- One half of a clamp that joins a level brace to a drone's splayed rear leg. Its partner closes on it from the other side of the tubes.
- Datum: the point where the two tubes' axes cross.
- Leg: 28 mm tube that runs through, leaning 12.3 degrees from square to the brace, with its top toward the brace.
- Brace: 25 mm tube that ends 19 mm short of the leg's axis.
- Two M5 bolts go through the tubes, square to both: one at the datum, one 42 mm along the brace.
- Hard landing, 103 kg at 3 g on four legs: about 170 N along the brace.
- Wet grass, mud and sun.
- 8,000 a year.

A weld would soften the tubes and fix the legs for good, and 170 N doesn't need one. I mould a half shell in glass-filled nylon, which neither rusts nor scratches the tubes' coating.

The halves part in the plane of both axes, so each draws straight out of a two-part mould with no slides. Each stops 0.2 mm short of that plane, and the 0.4 mm gap lets the bolts squeeze the tubes.

The walls are 3 mm round both tubes. The leg's cradle is about 88 mm long, so it resists the brace's tilting, and the brace's runs 58 mm out, past the second bolt. Flat gussets just under 4 mm thick fill the corners between them. Bosses 13 mm wide at the root give the bolts flat seats 18 mm from the middle.

Because the leg leans, a half turned over would not fit. The partner is therefore the mirror image.

CAD program (CadQuery, mm):

```python
"""Tee half A."""

import math
import cadquery as cq

SPLIT = 0.2  # each clamp half stops this short of the tube's middle
LEG_D = 28
BRACE_D = 25
LEG_SPLAY = 12.5
LEG_RAKE = 10.5
TEE_R = 17
TEE_BOLT_X = 42
TEE_SEAT = 18


def sin(a):
    return math.sin(math.radians(a))


def cos(a):
    return math.cos(math.radians(a))


CLEAR = {3: 3.4, 4: 4.5, 5: 5.5, 6: 6.6, 8: 9}


def cradle(x0, x1, r):
    """The wall of a clamp half round a tube along x, with drafted ends."""
    return (
        cq.Workplane("XY")
        .polyline([(x0 - 1, 0), (x1 + 1, 0), (x1, r), (x0, r)])
        .close()
        .revolve(360, (0, 0), (1, 0))
    )


TEE_LEAN = math.degrees(math.asin(sin(LEG_SPLAY) * cos(LEG_RAKE)))  # the leg, from square to the brace


def along_leg(body):
    """Turn a body from the x axis onto the leg."""
    return body.rotate((0, 0, 0), (0, 0, 1), 90 - TEE_LEAN)


def make_tee_half_a():
    """x runs inboard along the brace, y up."""
    bolts = [(0, 0), (TEE_BOLT_X, 0)]
    tee = along_leg(cradle(-44, 44, TEE_R)).union(cradle(0, 58, BRACE_D / 2 + 3))

    outline = (
        cq.Sketch()
        .polygon([(-4, -40), (9, -43), (28, -22), (56, -16), (56, 16), (36, 20), (26, 37), (12, 40), (-4, -40)])
        .vertices(cq.selectors.NearestToPointSelector((36, 20, 0)))
        .fillet(12)
        .reset()
        .vertices(cq.selectors.NearestToPointSelector((28, -22, 0)))
        .fillet(14)
        .reset()
    )
    gussets = cq.Workplane("XY", origin=(0, 0, SPLIT)).placeSketch(outline).extrude(4 - SPLIT, taper=2)
    tee = tee.union(gussets)

    bosses = cq.Workplane("XY", origin=(0, 0, 10)).pushPoints(bolts).circle(13 / 2).extrude(TEE_SEAT - 10, taper=3)
    holes = cq.Workplane("XY").pushPoints(bolts).circle(CLEAR[5] / 2).extrude(TEE_SEAT)
    tee = tee.union(bosses).cut(holes)

    below = cq.Workplane("XY", origin=(0, 0, SPLIT - 50)).box(200, 200, 50, centered=(True, True, False))
    leg = along_leg(cq.Workplane("YZ").circle(LEG_D / 2).extrude(60, both=True))
    brace = cq.Workplane("YZ").circle(BRACE_D / 2).extrude(70)
    return tee.cut(below).cut(leg).cut(brace)


result = make_tee_half_a()
```
